Needed: the soft part of an end stop for a turning yoke. It sits on a fixed steel post and is struck by a steel lug from either side.
- Post: Ø14, standing 23 above its Ø36 foot, 82 from the yoke's axis.
- Lug: Ø20, on the same 82 radius, from 3 above the foot upwards.
- First contact between 154° and 160° from the position opposite the post, both ways.
- A turning disc passes 25 above the foot. An encoder ring reaches out to radius 50.
- Energy: 2.7 J from the moving yoke, while the drive goes on pushing with 52 N m. Keep the force on the lug below 3 kN.
- Indoors, rarely struck. 40 a year, no mould.

I use polyurethane of about 90 Shore A, turned from rod since there is no mould. A plain sleeve works for blows from both sides and can turn on its post to show a fresh face.

Ø48 puts first contact at 156° and leaves 8 mm to the encoder ring. With a 13.5 bore there are 17 mm of material between lug and post. The drive's 52 N m is 634 N at this radius. If the pad gives 6 mm, that adds 3.8 J to the 2.7, and taking up 6.5 J over 6 mm needs about 2.2 kN at the end with an even stiffness, and nearer 2.3 as the pad stiffens. The stiffness behind that 6 mm is an estimate and wants a test.

It is 22 high, so it meets the lug over 19 mm and stays 3 below the disc. The bore is 0.5 smaller than the post, so it holds by its own grip. Both ends are chamfered 0.5 to start it on.

CAD program (build123d, mm):

```python
"""Stop pad."""

from functools import cache
from build123d import *

LEAD = 0.5  # lead-in chamfer
BREAK = 0.3  # broken edge
PAD_D, PAD_BORE, PAD_H = 48, 13.5, 22


def bevelled(section):
    """The outline (radius, z) of a section whose corners are (diameter, z) or (diameter, z, chamfer)."""
    corners, outline = [Vector(c[0] / 2, c[1]) for c in section], []
    for k, (c, here) in enumerate(zip(section, corners)):
        sides = (corners[k - 1], corners[(k + 1) % len(corners)])
        outline += [here + (side - here).normalized() * c[2] for side in sides] if len(c) > 2 else [here]
    return [(p.X, p.Y) for p in outline]


def half_section(section):
    with BuildSketch(Plane.XZ) as sketch:
        with BuildLine():
            Polyline(bevelled(section), close=True)
        make_face()
    return sketch.sketch


def sleeve(bore, d, length, edge=BREAK):
    return [(bore, 0, edge), (d, 0, edge), (d, length, edge), (bore, length, edge)]


PAD_SECTION = sleeve(PAD_BORE, PAD_D, PAD_H, LEAD)


@cache
def make_stop_pad():  # polyurethane, 90 Shore A
    with BuildPart() as pad:
        revolve(half_section(PAD_SECTION))
    return pad.part


result = make_stop_pad()
```
